This part is the footing of the stand under a six-axis welding robot arm: it lies on a workshop floor over four M20 anchors set on a 350 mm square, and a steel column, 250 mm square outside with 8 mm walls and 20 mm outer corners, rises from its middle and is joined to it for good. The arm can tilt the stand with 3 kN m in any direction and twist it with 3 kN m about the vertical, amid spatter and grinding dust. It may cover up to 500 mm square, and 300 are needed a year.

The plate has to pass 3 kN m from a column to four anchors and be weldable to steel, so it is mild steel S235, laser cut in one pass with all its holes.

It is 420 square and 20 thick. The worst tilt is across a diagonal, where one anchor pulls with 3,000 / 0.495 = 6.1 kN, 79 mm outside the column's corner. That bends a section 257 wide and 20 thick with 480 N m, or 28 MPa, far under the 225 at which this thickness yields, so the footing holds. Between the column's corner and the anchor the plate bends by only about 0.03 mm, so it is stiff too.

The anchor holes are 22, which gives M20 anchors 2 mm of play. Their centres lie 50 outside the column's faces, where a socket reaches the nuts, and 35 inside the plate's edge. The corners are rounded to 20. A 160 hole in the middle, where neither weld nor anchor bears, saves 3 kg.

The model, in FreeCAD:

```python
"""Floor plate."""

import FreeCAD as App
import Part
from FreeCAD import Vector

CENTRE = (0, 0)


def corners(a, b, at=CENTRE):
    return [(at[0] + i * a / 2, at[1] + j * b / 2) for i, j in ((1, 1), (-1, 1), (-1, -1), (1, -1))]


PLATE_T = 20
FLOOR_PLATE, ANCHORS = 420, corners(350, 350)


def holed_flat(size, r, *holes):
    """A rounded rectangle less holes: (diameter, places)."""
    arcs = [
        Part.makeCircle(r, Vector(x, y, 0), Vector(0, 0, 1), 90 * i, 90 * (i + 1))
        for i, (x, y) in enumerate(corners(size[0] - 2 * r, size[1] - 2 * r))
    ]
    edges = []
    for i, arc in enumerate(arcs):
        edges.append(Part.makeLine(arcs[i - 1].Vertexes[-1].Point, arc.Vertexes[0].Point))
        edges.append(arc)
    wires = [Part.Wire(edges)]
    for d, places in holes:
        for x, y in places:
            wires.append(Part.Wire(Part.makeCircle(d / 2, Vector(x, y, 0))))
    return Part.Face(wires, "Part::FaceMakerBullseye")


def floor_plate_flat():
    return holed_flat((FLOOR_PLATE, FLOOR_PLATE), 20, (22, ANCHORS), (160, [CENTRE]))


flat = floor_plate_flat()
thickness = PLATE_T

result = flat.extrude(Vector(0, 0, thickness))
Part.show(result)
```
